A 48 kg battery must slide sideways out of a carrier onto a trolley, with only its outer side in reach. Design the support under each of its two ears; 400 a year.

Take x outward from the carrier's centre line and z from the floor. The battery's foot is 4 thick and spans x = 302 to 538 when home. Each ear sticks out 28 beyond the case and has a 9 mm hole at x = 520, 15 from the case.

The support can use the floor plate, top at z = 48, and an upright beam whose outer face is at x = 286. A bumper outside has its top at z = 68, and its rail's foot starts at x = 550. An emergency stop pushes the battery sideways with about 150 N. The inner end must be held down without a tool.

The battery has to clear the bumper at 68, so the sliding edge lies at 70. A profile in 20 mm S355, laser-cut and welded to floor and beam, gives that edge and the inner hold in one piece.

At the inner end a hook reaches 15 over the foot, with 0.5 above it. Its outer half slopes up by 2 to catch the foot as it comes in. A stop face at x = 301 leaves 1 mm behind the battery. The 20 mm thickness, centred on the ear's hole, passes the case by 5.

The outer end stops at 548, short of the rail, with a ramp 8 long and 3 high for loading. An M8 thread, 14 deep, goes down into the top edge at x = 520. One screw at each ear then holds the battery, and both are reached from outside.

The part in CadQuery (millimetres):

```python
"""Battery runner."""

import cadquery as cq


def grid(xs, ys):
    return [(x, y) for x in xs for y in ys]


def pm(*values):
    """Each value on both sides of zero."""
    return [side * v for v in values for side in (-1, 1)]


CLEARANCE = 40
PITCH = {3: 0.5, 4: 0.7, 5: 0.8, 6: 1, 8: 1.25, 10: 1.5, 12: 1.75, 16: 2, 20: 2.5}
EDGE_H = 28
FLOOR_T = 8
BEAM_T = 12
FLOOR_Z = CLEARANCE + FLOOR_T
BEAM_X = 280
BEAM_OUT = BEAM_X + BEAM_T / 2
BAY_X = 420
BATTERY = (236, 490, 195)
BATTERY_FOOT = 4
BATTERY_HOLES = grid([100], pm(260))
RUNNER_T, RUNNER_END, RUNNER_TOP, RUNNER_TAP, RUNNER_HOOK = 20, 548, CLEARANCE + EDGE_H + 2, 14, (15, 12)  # the battery slides out over the safety edge


def blind_tap(d, depth, place):
    """A tapped hole that goes down from place, with its core drilled three pitches deeper."""
    thread = place.circle(d / 2).extrude(depth, combine=False)
    core = place.circle((d - PITCH[d]) / 2).extrude(depth + 3 * PITCH[d], combine=False)
    return thread.union(core)


def make_battery_runner():
    """The battery's foot slides along it and under its hook. It is drawn lying flat: x is the brief's, y is the height from the floor, and z runs through the thickness."""
    back, (reach, h) = BAY_X - BATTERY[0] / 2, RUNNER_HOOK
    under = RUNNER_TOP + BATTERY_FOOT + 0.5
    runner = (
        cq.Workplane("XY")
        .polyline([
            (BEAM_OUT, FLOOR_Z), (RUNNER_END, FLOOR_Z), (RUNNER_END, RUNNER_TOP - 3), (RUNNER_END - 8, RUNNER_TOP), (back - 1, RUNNER_TOP), (back - 1, under),
            (back + reach / 2, under), (back + reach, under + 2), (back + reach, under + h), (BEAM_OUT, under + h),
        ])
        .close()
        .extrude(RUNNER_T)
    )
    place = cq.Workplane("XZ", origin=(BAY_X + BATTERY_HOLES[0][0], RUNNER_TOP, RUNNER_T / 2))
    return runner.cut(blind_tap(8, RUNNER_TAP, place))


result = make_battery_runner()
```
